If the torch carriage of a plasma cutting table overruns, a rubber buffer at each end of the cross beam catches it. I need the arm that holds the buffer's post out in front of the beam.

Datum: the centre line of the beam's top face. The beam is a steel tube with an 8 mm wall, and its top is flat for 63 mm to the front and to the rear. The post is 20 mm in diameter with an M6 stud. It points along the beam, its axis 131 mm in front of the datum and 10 mm above the top face.

Worst case: 64 kg arrives at 847 mm/s with the drive still pushing 998 N, and the buffer gives 22 mm. That makes about 4 kN along the beam. The arm must not stay bent.

The carriage's guide blocks are slid on from the beam's end and stand 9 mm above its top, so the arm goes on after them. 80 a year, in dust and sparks.

The force acts sideways on an overhung arm, so bending decides. I use 20 mm square bar, 155 mm long, lying across the beam's top. An M6 thread through its side, at half height, puts the post 10 mm above the beam, in line with the bar's middle, so the push doesn't twist the overhang.

Two M8 screws, 45 mm apart, hold the bar to the tube and let it be fitted after the carriage. The front one is 83 mm behind the post. That is the weakest section, because a 9 mm hole and a 14 mm counterbore pass through it: 4,000 x 83 / 1,061 = 313 MPa. S235 would stay bent; S355 holds, with little to spare.

The counterbores leave 11 mm under the heads, so M8 x 20 screws use the whole 8 mm wall.

Sawn bar needs only drilling, counterboring and tapping. It is powder-coated yellow.

CAD program (OpenSCAD, mm):

```openscad
// Stop bar. x runs to the rear from the bar's front end, which lies 143 mm in front of
// the beam's centre line; z = 0 is the beam's top face.

$fn = 96;

eps = 0.01;

CLEAR = 9;      // M8 clearance hole
CAP_HEAD = 13;  // M8 cap head
STOP_BAR = 20;
STOP_BAR_L = 155;
STOP_BAR_HOLES = [95, 140];
STOP_BAR_GRIP = 11;
BUFFER_X = 12;
BUFFER_D = 6;

counterbore = ceil(CAP_HEAD + 0.5);

// Clearance hole through a wall that lies on z = 0, counterbored down to grip.
module screw_hole(thickness, grip) {
    translate([0, 0, -eps])
        cylinder(d = CLEAR, h = thickness + 2 * eps);
    translate([0, 0, grip])
        cylinder(d = counterbore, h = thickness - grip + eps);
}

difference() {
    translate([0, -STOP_BAR / 2, 0])
        cube([STOP_BAR_L, STOP_BAR, STOP_BAR]);

    for (x = STOP_BAR_HOLES)
        translate([x, 0, 0])
            screw_hole(STOP_BAR, STOP_BAR_GRIP);

    translate([BUFFER_X, 0, STOP_BAR / 2])
        rotate([90, 0, 0])
            cylinder(d = BUFFER_D, h = STOP_BAR + 2 * eps, center = true);
}
```
